To set the robot's base joint to zero, a fitter puts a 3.5 mm thick key into a slot in the fixed base and a matching slot on the turning turret. Design the turret's half. The datum is the centre of a flat vertical pad on the turret, 109.5 mm from the joint's axis. It has two M3 threads, 9 mm to the left and right of the datum. At zero, the base's slot stands below the datum and is open at its top, 16.5 mm down. It is cut 2 mm deep into a face 106 mm from the axis, 3.5 mm further in than the pad. An area of 48 x 24 mm round the datum is free. The key is pushed in by hand, and afterwards the zero is stored electronically. The place gets polishing dust and water. The turret has the same pad on its opposite side and carries a second piece there, so 800 a year.

A notch in a flat plate is enough, since the key only has to find one line. I laser-cut it from 1.5 mm DC01 and zinc-plate it. The cut gives the notch and the screw holes in one go, so they stay true to each other.

The notch is 3.6 mm wide, 3 mm deep with a round end, and opens downward toward the base's slot. A notch of 3.5 mm would leave the key no play, and the zinc takes another 0.02 mm, so the key would not go in by hand. A straight key held upright would also stop on the pad, 3.5 mm short of the base's slot. I therefore ask the key's designer for a step, with the lower end 5 mm further in than the upper end, so that it reaches 1.5 mm into that slot. The plate is 33 x 14 mm with round ends, which leaves no corner to catch a sleeve or a cloth.

Two 3.4 mm holes take M3 screws. Their play lets the plate shift by 0.2 mm, and in the notch the key has 0.04 mm to each side. At 110 mm from the axis the two make 0.13 degree. That is the limit of this mark: it finds the zero again after a motor change, but fine work needs a check with the tool.

The model, in CadQuery:

```python
"""Index plate, lying on its back: the origin is the datum, y points up on the robot and z away from the turret."""

import cadquery as cq


class INDEX:
    long = 33
    high = 14
    pitch = 18
    thick = 1.5
    notch = 3
    play = 0.1  # of the key in the notch, before zinc


MARK = 3.5  # the base joint stands at zero when a key of this thickness enters both slots
CLEAR = {2.5: 2.9, 3: 3.4, 4: 4.5, 5: 5.5, 6: 6.6}

notch = (
    cq.Workplane("XY")
    .center(0, -INDEX.high / 2)
    .slot2D(2 * INDEX.notch, MARK + INDEX.play, 90)
    .extrude(INDEX.thick)
)

result = (
    cq.Workplane("XY")
    .slot2D(INDEX.long, INDEX.high)
    .pushPoints([(s * INDEX.pitch / 2, 0) for s in (1, -1)])
    .circle(CLEAR[3] / 2)
    .extrude(INDEX.thick)
    .cut(notch)
)
```
